Design the body that holds a servo motor's stator and carries off its heat. Measure from its front face.

- Stator stack: 122 across, 50 long, from 23 to 73, clocked by a 4 mm pin from above at 69.5. It reacts 18 N m peak, with everything at up to 105 °C.
- End shields at 0 and 102, each with a 122.95 spigot 5.5 long and an O-ring. M5 screws on a 135 circle: four at each end at 60° and every 90° on, four more at the rear from 30°, all counted anticlockwise from the right as seen from the rear.
- A terminal block 41 square stands on top, 65 above the axis, centred at 80.5, with four M3 screws 21 across by 10 along and an M3 earth screw in the middle. Three 2 mm leads rise at 91.
- The machine's bolt heads, 13 across, lie 51.3 out both ways from the axis, beside the body's corners: they bear on the front shield's back face, at 0.

About 95 W must leave without a fan. Build rate: 10,000 a year.

A constant section with threads at both ends suits an extrusion: 6063-T6, sawn, then bored in one chucking so that both registers and the stator seat run true.

The section is 130 across its flats. Its corners are cut back to a 130 circle, which clears the bolt heads by 1.3 mm. Sixteen grooves add about 130 mm to a perimeter of 500, a quarter more surface. That alone does not carry off 95 W: at 105 °C in air of 40 °C, 0.064 m² sheds about 42 W at 10 W/m²K. The other 53 W must pass through the front shield, so the motor needs a metal machine frame with at least 0.15 m² open to the air, which sheds 60 W at 40 K over it.

The stator seat is 121.83, or 0.17 tight. At 105 °C aluminium outgrows steel by 0.12, so 0.05 of grip remains. The stack slides in from the rear, with the housing hot, against a shoulder left by the 120.5 extruded bore. The pin hole only clocks it.

Both ends have a 123 register 6.5 deep, with a lead-in for the O-ring. The M5 threads are 14 deep. An 18 × 9 slot lets the leads up under the block. Paint leaves fits, threads and earth seats bare.

CAD program (FreeCAD, mm):

```python
"""Stator housing.

The front face lies on z = 0, with z toward the rear and y up.
STACK_AT, STACK_END, STATOR_PIN_AT, POWER_AT and LEADS_AT count from the motor's mounting face, 15 ahead of it.
"""

import math
import FreeCAD as App
import Part
from FreeCAD import Vector

FRAME = 130
HALF = FRAME / 2
LAND = 83  # width of each flat of the body
CORNER_D = 130  # the body's corners are cut back to this circle
GROOVE_W = 5
SIDE_GROOVES = [(12, 2), (19, 3.5), (26, 5.5)]  # distance from the middle, depth
TOP_GROOVE = (26.5, 5.5)  # the same pair in the underside
FLANGE_T = 15
HOUSING_L = 102
HOUSING_AT = FLANGE_T
REGISTER_D, REGISTER_L = 123, 6.5
EXTRUDED_BORE = 120.5
TIE_PCD, TIE_ANGLE = 135, 60  # front screws and tie screws
SHIELD_SCREW_ANGLE = 30
TIE_THREAD = 14
PITCH = {2.5: 0.45, 3: 0.5, 4: 0.7, 5: 0.8, 6: 1}
STATOR_SEAT_D = 121.83  # 122 U7, shrunk on at 160 C: 0.17 tight cold, 0.05 and 200 N m with the housing at 105 C, and free only above 140 C
STACK_AT = 38
STACK_L = 50
STACK_END = STACK_AT + STACK_L
STATOR_PIN_HOLE = 3.98
STATOR_PIN_AT = STACK_END - 3.5
BLOCK_SCREWS = (21, 10)
POWER_AT = 95.5
LEAD_SLOT, LEADS_AT = (18, 9), 106  # where the phase leads rise through the housing


def polar(r, angle):
    return r * math.cos(math.radians(angle)), r * math.sin(math.radians(angle))


def spun(point, angle):
    x, y = point
    return polar(math.hypot(x, y), math.degrees(math.atan2(y, x)) + angle)


def bolt_circle(pcd, count, start=0):
    return [polar(pcd / 2, start + 360 * k / count) for k in range(count)]


def corners(w, h):
    return [(w / 2, h / 2), (-w / 2, h / 2), (-w / 2, -h / 2), (w / 2, -h / 2)]


def tan(angle):
    return math.tan(math.radians(angle))


def turned(points):
    """The solid of revolution of a section given as (r, z)."""
    section = [Vector(r, 0, z) for r, z in points]
    face = Part.Face(Part.makePolygon(section + section[:1]))
    return face.revolve(Vector(0, 0, 0), Vector(0, 0, 1), 360)


def rounded(points):
    """A flat face on z = 0 with its corners given as (x, y, radius)."""
    arcs = []
    for k, (x, y, radius) in enumerate(points):
        corner = Vector(x, y, 0)
        back = (Vector(*points[k - 1][:2], 0) - corner).normalize()
        ahead = (Vector(*points[(k + 1) % len(points)][:2], 0) - corner).normalize()
        half = back.getAngle(ahead) / 2
        inward = (back + ahead).normalize()
        reach = radius / math.tan(half)
        arcs.append((corner + back * reach, corner + inward * (radius / math.sin(half) - radius), corner + ahead * reach))
    edges = []
    for k, arc in enumerate(arcs):
        edges.append(Part.Arc(*arc).toShape())
        edges.append(Part.LineSegment(arc[2], arcs[(k + 1) % len(arcs)][0]).toShape())
    return Part.Face(Part.Wire(edges))


def tap_drill(d, thread, runout=3):
    """Diameter and full depth of the hole under a blind thread."""
    return round(d - PITCH[d], 2), thread + runout * PITCH[d]


def blind_thread(d, thread, runout=3):
    """A tapped hole that runs from z = 0 toward +z and ends in the drill's point."""
    core, deep = tap_drill(d, thread, runout)
    return turned([(0, 0), (d / 2, 0), (d / 2, thread), (core / 2, thread), (core / 2, deep), (0, deep + core / 2 * tan(20))])


def body_outline():
    shoulder = math.sqrt((CORNER_D / 2) ** 2 - (LAND / 2) ** 2)
    quarter = [(HALF, LAND / 2, 1.2), (shoulder, LAND / 2, 1), (LAND / 2, shoulder, 1), (LAND / 2, HALF, 1.2)]
    return rounded([(*spun((x, y), 90 * k), radius) for k in range(4) for x, y, radius in quarter])


def extrusion():
    along = Vector(0, 0, HOUSING_L)
    grooves = []
    for place, deep in SIDE_GROOVES:
        groove = rounded([(x, y, 0.6) for x, y in corners(2 * deep, GROOVE_W)]).extrude(along)
        grooves += [groove.translated(Vector(x, y, 0)) for x, y in corners(FRAME, 2 * place)]
    groove = rounded([(x, y, 0.6) for x, y in corners(GROOVE_W, 2 * TOP_GROOVE[1])]).extrude(along)
    grooves += [groove.translated(Vector(x, y, 0)) for x, y in corners(2 * TOP_GROOVE[0], FRAME)]
    body = body_outline().extrude(along).cut(grooves)
    return body.cut(Part.makeCylinder(EXTRUDED_BORE / 2, HOUSING_L))


def register_path(face, way):
    """The register in a housing's end, with its lead-in for the O-ring; way is +1 if it runs toward +z."""
    return [(REGISTER_D / 2 + 0.4, face), (REGISTER_D / 2, face + way), (REGISTER_D / 2, face + way * REGISTER_L)]


def bored(path):
    return turned([(0, path[0][1]), *path, (0, path[-1][1])])


def slot(w, h, z):
    """A slot's face on the top of the body, w long across the shaft."""
    x, r = (w - h) / 2, h / 2
    return Part.Face(Part.Wire([
        Part.LineSegment(Vector(-x, HALF, z - r), Vector(x, HALF, z - r)).toShape(),
        Part.Arc(Vector(x, HALF, z - r), Vector(x + r, HALF, z), Vector(x, HALF, z + r)).toShape(),
        Part.LineSegment(Vector(x, HALF, z + r), Vector(-x, HALF, z + r)).toShape(),
        Part.Arc(Vector(-x, HALF, z + r), Vector(-x - r, HALF, z), Vector(-x, HALF, z - r)).toShape(),
    ]))


TIE_SCREWS, SHIELD_SCREWS = bolt_circle(TIE_PCD, 4, TIE_ANGLE), bolt_circle(TIE_PCD, 4, SHIELD_SCREW_ANGLE)
STATOR_SEAT_PATH = [*register_path(HOUSING_L, -1), (STATOR_SEAT_D / 2, HOUSING_L - REGISTER_L - 2), (STATOR_SEAT_D / 2, STACK_AT - HOUSING_AT)]
HOUSING_REAR_THREADS = TIE_SCREWS + SHIELD_SCREWS
HOUSING_TOP_THREADS = [(x, POWER_AT - HOUSING_AT + z) for x, z in [*corners(*BLOCK_SCREWS), (0, 0)]]  # the block's four, and the earth screw

housing = extrusion()
housing = housing.cut(bored(register_path(0, 1)))
housing = housing.cut(bored(STATOR_SEAT_PATH))

front_thread = blind_thread(5, TIE_THREAD)
rear_thread = front_thread.rotated(Vector(0, 0, 0), Vector(1, 0, 0), 180)
threads = [front_thread.translated(Vector(x, y, 0)) for x, y in TIE_SCREWS]
threads += [rear_thread.translated(Vector(x, y, HOUSING_L)) for x, y in HOUSING_REAR_THREADS]
housing = housing.cut(threads)

down = Vector(0, -1, 0)
openings = [slot(*LEAD_SLOT, LEADS_AT - HOUSING_AT).extrude(down * 10)]
openings += [Part.makeCylinder(3 / 2, 10, Vector(x, HALF, z), down) for x, z in HOUSING_TOP_THREADS]  # M3
openings.append(Part.makeCylinder(STATOR_PIN_HOLE / 2, 10, Vector(0, HALF, STATOR_PIN_AT - HOUSING_AT), down))
housing = housing.cut(openings)

result = housing
Part.show(result)
```
